One wall is needed for each flank of an electrics cabinet and the open battery bay behind it, on a robot in a dripping greenhouse; 120 a year. From the near lower corner, on the chassis lid, the roof's top lies 275 mm up and meets the front in an 8 mm outer bend, the bay's far wall ends at 468 mm, and a rim climbs at 26° from 300 mm along and 310 mm up. From 242 mm along, a cowl leads up from the roof to that rim, and the wall shuts the gap under its end. The wall carries a 22 mm emergency stop at (100, 255), a 22 mm brake release button at (150, 195) and, round (100, 100), a filter guard with M4 screws on an 82.5 mm square. On the left flank those screws also pass through a 92 mm fan; on the right they need a thread of their own.

The wall closes two spaces of different height, so I cut both from one sheet, which avoids a joint where water could enter. It is 2 mm DC01, flat, laser-cut and welded to lid, hood and bay walls.

The top edge follows the roof, rises to the bay's rim and climbs with it to 392 mm. An 8 mm corner radius matches the hood's bend.

Two 22.4 mm holes take the buttons. An 86 mm opening lets the fan's air through and stays behind the filter guard.

The four 5.4 mm holes round it fit self-clinching M4 nuts on the right. On the left the long screws pass through the same holes and the fan, so one blank serves both flanks.

The sheet is too large for the drum, so its cut edges get a 0.3 mm break by hand before coating. Only the four nut holes stay sharp, as a break would weaken the nuts' grip.

CAD program (OpenSCAD, mm):

```openscad
// Cabinet side.
// z counts from the ground, so the near lower corner lies at y = 0, z = 345.
// Above the vent, two holes take a stop button, which on either flank stops arm
// and vehicle, and a brake release button, for the arm on the left and the
// vehicle on the right.

$fn = 180;

BRUSHED = 0.3;  // the break on the cut edges of panels too large to tumble, which are brushed before they are bent and coated
CLINCH_D = 5.4;  // the shank of an M4 self-clinching nut
SKIN_T = 2;
CHASSIS_Z = 345;
CABINET_Z = 620;
HOOD_R = 6;
BAY_Y = 468;
BAY_NEAR = [300, 655];
BAY_SLOPE = 26;
COWL_Y = 242;
VENT_AT = [100, 445];
VENT_SCREWS = 82.5;
VENT_D = 86;
STOP_AT = [100, 600];  // on both sides of the cabinet
RELEASE_AT = [150, 540];
STOP_HOLE = 22.4;
BAY_TOP = BAY_NEAR[1] + (BAY_Y - BAY_NEAR[0]) * tan(BAY_SLOPE);
eps = 0.01;

// A sheet with a convex outline, its edges broken on both sides.
module broken_sheet(edge = BRUSHED) {
    hull() {
        linear_extrude(SKIN_T) offset(delta = -edge) children();
        translate([0, 0, edge]) linear_extrude(SKIN_T - 2 * edge) children();
    }
}

// The cutter for a hole whose edges are broken on both sides.
module broken_hole(d, edge = BRUSHED) {
    r = d / 2;
    rotate_extrude()
        polygon([
            [0, -eps],
            [r + edge + eps, -eps],
            [r, edge],
            [r, SKIN_T - edge],
            [r + edge + eps, SKIN_T + eps],
            [0, SKIN_T + eps]
        ]);
}

// The sheet up to the cabinet's top, with the hood's bend at the near corner.
module cabinet_outline() {
    r = HOOD_R + SKIN_T;
    hull() {
        translate([0, CHASSIS_Z]) square([BAY_Y, CABINET_Z - CHASSIS_Z - r]);
        translate([r, CABINET_Z - r]) circle(r);
        translate([BAY_Y - r, CABINET_Z - r]) square(r);
    }
}

// The sheet beside the bay; the cowl's slope runs on down into the cabinet's outline.
module bay_outline() {
    foot = 2 * [COWL_Y, CABINET_Z] - BAY_NEAR;
    polygon([foot, [BAY_Y, foot[1]], [BAY_Y, BAY_TOP], BAY_NEAR]);
}

module vent_nut_holes() {
    for (y = [-1, 1], z = [-1, 1])
        translate(VENT_AT + [y, z] * VENT_SCREWS / 2)
            translate([0, 0, -eps]) cylinder(d = CLINCH_D, h = SKIN_T + 2 * eps);
}

module cabinet_side() {
    rotate([90, 0, 90])
        difference() {
            union() {
                broken_sheet() cabinet_outline();
                broken_sheet() bay_outline();
            }
            for (at = [STOP_AT, RELEASE_AT])
                translate(at) broken_hole(STOP_HOLE);
            translate(VENT_AT) broken_hole(VENT_D);
            vent_nut_holes();
        }
}

cabinet_side();
```
